Each arm of a spraying drone begins with a tube that must be fixed to the frame, yet come off for repair. This part sits between them. Datum: the frame's seat, x outward along the arm, in mm.

- Frame: a flat seat with four M5 threads on a 48 square round the axis, and a round recess of 40 diameter.
- Tube: 50 outside, 46 bore, beginning at x = 7. A 4 mm rivet from below at x = 22 secures it.
- Four leads and a hose pass through the middle, held by a soft rubber plug of 38.6 diameter, 12 long, pushed in from the tube's side.
- Load: 290 N upward at x = 637, reversing in part with every gust.
- Washed daily, with fertiliser about.
- 20,000 a year.

The seat carries 290 N × 637 mm = 185 N m. A plate with a spigot does this, die-cast in A380 since 20,000 a year are needed.

The plate is 62 mm square and 7 mm thick. A 2.5 mm pilot finds the frame's recess, so the screws clamp and needn't locate.

The spigot goes inside the tube for 34 mm, bonded and riveted. Over that length the moment presses its ends with about 6 × 185,000 / (45.75 × 34²) = 21 MPa, which aluminium bears easily. It is cast oversize and turned to 45.75 mm, because the bond needs an even gap of about 0.12 mm all round; casting draft would spoil it. A small chamfer leads it in.

Inside, the bore opens from 34 mm at the seat to 39.6 mm at the tip. The taper is the core's draft, lets the rubber plug in from the tube's side, and stops it from going through.

CAD program (CadQuery, mm):

```python
"""Root flange. Bonded and riveted into the inner tube, and bolted to the frame's corner."""

import cadquery as cq

CORE_DRAFT = 2.0
TUBE_PLAY = 0.25
CLEAR = {2: 2.4, 3: 3.4, 4: 4.5, 5: 5.5, 6: 6.6}
INNER_D, INNER_WALL = 50, 2
RIVET_HOLE = 4.1
FLANGE_W, FLANGE_T, FLANGE_BOLTS = 62, 7, 24
ROOT_BOLTS = [(y, z) for y in (-FLANGE_BOLTS, FLANGE_BOLTS) for z in (-FLANGE_BOLTS, FLANGE_BOLTS)]
SPIGOT_L, ROOT_PILOT_D, ROOT_BORE, ROOT_RIVET_X = 34, 40, 34, 22

SPIGOT_D = INNER_D - 2 * INNER_WALL - TUBE_PLAY

end = FLANGE_T + SPIGOT_L

flange = (
    cq.Workplane("YZ")
    .placeSketch(cq.Sketch().rect(FLANGE_W, FLANGE_W).vertices().fillet(7))
    .extrude(FLANGE_T, taper=CORE_DRAFT)
)
spigot = (
    cq.Workplane("YZ", origin=(FLANGE_T, 0, 0))
    .circle(SPIGOT_D / 2)
    .extrude(SPIGOT_L)
    .faces(">X")
    .edges()
    .chamfer(0.8)
)
pilot = cq.Workplane("ZY").circle((ROOT_PILOT_D - 0.2) / 2).extrude(2.5, taper=CORE_DRAFT)

# corners (station, radius), turned about X
bore = (
    cq.Workplane("XY")
    .polyline([
        (-2.5, 0),
        (-2.5, ROOT_BORE / 2),
        (2, ROOT_BORE / 2 + 0.3),
        (8, 18.6),
        (end, 19.8),
        (end, 0),
    ])
    .close()
    .revolve(360, (0, 0, 0), (1, 0, 0))
)
bolt_holes = (
    cq.Workplane("YZ")
    .pushPoints(ROOT_BOLTS)
    .circle(CLEAR[5] / 2)
    .extrude(FLANGE_T, taper=-CORE_DRAFT)
)
rivet_hole = (
    cq.Workplane("XY", origin=(ROOT_RIVET_X, 0, -SPIGOT_D / 2 - 0.5))
    .circle(RIVET_HOLE / 2)
    .extrude(7.5)
)

result = flange.union(spigot).union(pilot).cut(bore).cut(bolt_holes).cut(rivet_hole)
```
